Two posts, one on each side, carry the electronics deck of a walking robot above its pelvis; four a year. From a point 6 mm behind the middle between the hip axes, the left post stands on a face at z = 94, through which four M4 screws come up at x = 118, y = ±28 and ±39. It holds the deck's underside at z = 176 by three M4 screws at x = 138, y = -36, 0 and 36. The right post is opposite. Below z = 110 it must stay inboard of x = 140, since the leg's drive swings up there. When someone lifts the robot by one side, with 190 N at x = 217, the nearer post is pulled with 270 N. The deck must not sway while the robot walks.

A pull of 270 N is little for four M4 screws at the foot and three at the head; swaying is the real problem. The deck's screws lie 20 mm farther out than the pelvis's, so the post leans outward, its web by 16°.

A single leaning web of 4 mm would stiffen the deck fore and aft but bend easily sideways. I therefore close it at both ends with 5 mm frames that stand across it. Foot and head are solid bars between these frames. At the screws the foot is 7 mm deep and the head 10 mm, so the threads, drawn 10 and 12 mm deep, run out into the pocket beside the web. The screws reach 6 mm into the foot and 9 mm into the head, and so have thread over their whole reach.

Both the web and the frames are opened. The web keeps two X-shaped bays with 4 mm bars; each frame has two triangular openings and two narrow slots.

It is milled from a 6061 block: the outline from both ends, then the web with the block set on an angle plate. The post is the same from front to rear, so turned round it serves the other side.

The part in build123d (millimetres):

```python
"""Strut. Drawn on the left; turned round it serves the right."""

import math
from build123d import *

PITCH = {2: 0.4, 2.5: 0.45, 3: 0.5, 4: 0.7, 5: 0.8, 6: 1.0}  # ISO 261 coarse
WING_TOP = 94
STRUT_Y, STRUT_FRAME, STRUT_WEB, STRUT_THREAD = 50, 5, 4, 10
STRUT_CORNER, STRUT_RELIEF = 3.2, 6.5  # the openings of an end frame go deeper at the pocket's corners, so that these keep no feather edge
STRUT_FOOT_X, STRUT_HEAD_X, STRUT_SCREW_Y = (97, 123), (123, 143), (-36, 0, 36)
STRUT_FOOT_SCREW_X, STRUT_HEAD_SCREW_X, STRUT_LEAN = 118, 138, 16
STRUT_FOOT_SCREW_Y = (-39, -28, 28, 39)
DECK_Z = 176
DOWN = (Align.CENTER, Align.CENTER, Align.MAX)


def top(z):
    return Plane.XY.offset(z)


def bottom(z):
    """Looks down; its x is x."""
    return Plane((0, 0, z), (1, 0, 0), (0, 0, -1))


def front(y):
    """Looks along -y; its coordinates are x and z."""
    return Plane.XZ.offset(-y)


def outline(plane, corners):
    """A polygon on a plane; a third number rounds that corner."""
    with BuildSketch(plane) as shape:
        with BuildLine():
            Polyline(*[corner[:2] for corner in corners], close=True)
        make_face()
        for u, v, *radius in corners:
            if radius:
                fillet(shape.vertices().sort_by_distance((u, v, 0))[0], radius[0])
    return shape.sketch.faces()[0]


def inset(cell, by):
    """A convex cell with each side moved inward."""
    turn = math.copysign(1, sum(a[0] * b[1] - a[1] * b[0] for a, b in zip(cell, cell[1:] + cell[:1])))
    normals = [(turn * (a[1] - b[1]) / math.dist(a, b), turn * (b[0] - a[0]) / math.dist(a, b)) for a, b in zip(cell, cell[1:] + cell[:1])]
    return [tuple(p[i] + by * (m[i] + n[i]) / (1 + m[0] * n[0] + m[1] * n[1]) for i in (0, 1)) for p, m, n in zip(cell, normals[-1:] + normals, normals)]


def lattice(plane, cells, bar, radius):
    """The windows between bars that run along the sides of the cells."""
    return [outline(plane, [(*corner, radius) for corner in inset(cell, bar / 2)]) for cell in cells]


def box_cell(u0, u1, v0, v1):
    return [(u0, v0), (u1, v0), (u1, v1), (u0, v1)]


def cross_cells(u0, u1, v0, v1):
    """The four triangles that an X leaves of a rectangle."""
    corners = box_cell(u0, u1, v0, v1)
    return [[corners[k - 1], corners[k], ((u0 + u1) / 2, (v0 + v1) / 2)] for k in range(4)]


def cut(faces, plane, depth):
    """Sinks faces into the piece, against the way that their plane looks."""
    extrude(faces, depth, dir=-plane.z_dir, mode=Mode.SUBTRACT)


def holes(plane, points, d, depth, lead=0):
    with Locations(plane), Locations(*points):
        Cylinder(d / 2, depth, align=DOWN, mode=Mode.SUBTRACT)
        if lead:
            Cone(d / 2, d / 2 + lead, lead, align=DOWN, mode=Mode.SUBTRACT)


def tapped(plane, points, d, depth):
    """Threads, with the drilled room beyond them; here they all run out into the pocket beside the web."""
    holes(plane, points, d, depth)
    holes(plane, points, d - PITCH[d], depth + 2 * PITCH[d])


STRUT_PLANE = Plane((110, 0, WING_TOP), (0, 1, 0), (math.cos(math.radians(STRUT_LEAN)), 0, -math.sin(math.radians(STRUT_LEAN))))  # the middle of the web
STRUT_OPEN = (9, 77)  # the web's free height, along its lean

with BuildPart() as strut:
    extrude(outline(front(STRUT_Y), [(STRUT_FOOT_X[0], WING_TOP), (STRUT_FOOT_X[1], WING_TOP), (STRUT_FOOT_X[1], 108, 12), (137, 150, 12), (STRUT_HEAD_X[1], 164), (STRUT_HEAD_X[1], DECK_Z),
                                     (STRUT_HEAD_X[0], DECK_Z), (STRUT_HEAD_X[0], 160, 12), (110, 118, 12), (STRUT_FOOT_X[0], 97)]), 2 * STRUT_Y, dir=(0, -1, 0))
    inside = STRUT_Y - STRUT_FRAME
    for offset, way in ((STRUT_WEB / 2, 1), (-STRUT_WEB / 2, -1)):
        extrude(lattice(STRUT_PLANE.offset(offset), [box_cell(-inside, inside, *STRUT_OPEN)], 0, STRUT_CORNER), 20, dir=STRUT_PLANE.z_dir * way, mode=Mode.SUBTRACT)
    bays = [cell for y0, y1 in ((-inside, 0), (0, inside)) for cell in cross_cells(y0, y1, *STRUT_OPEN)]
    cut(lattice(STRUT_PLANE.offset(STRUT_WEB), bays, 4, STRUT_CORNER), STRUT_PLANE, 2 * STRUT_WEB)
    frame_holes = [[(128, 172), (141, 172), (128, 146)], [(101, 98), (119, 98), (119, 126)]]
    reliefs = [[*frame_holes[0][:2], (135.5, 161), (128, 164)], [*frame_holes[1][:2], (119, 109), (110, 112)]]
    for y in (-STRUT_Y, STRUT_Y - STRUT_RELIEF):
        cut(lattice(front(y), reliefs, 0, 1.6), front(y), STRUT_RELIEF)
    for y in (-STRUT_Y, inside):
        cut(lattice(front(y), frame_holes, 0, 1.6), front(y), STRUT_FRAME)
        with BuildSketch(front(y)):
            for at, lean in (((120.5, 137), 74), ((127.5, 132), 76)):
                with Locations(at):
                    SlotOverall(16, 3.2, rotation=lean)
        extrude(amount=-STRUT_FRAME, mode=Mode.SUBTRACT)
    tapped(bottom(WING_TOP), [(STRUT_FOOT_SCREW_X, y) for y in STRUT_FOOT_SCREW_Y], 4, STRUT_THREAD)
    tapped(top(DECK_Z), [(STRUT_HEAD_SCREW_X, y) for y in STRUT_SCREW_Y], 4, STRUT_THREAD + 2)

result = strut.part
```
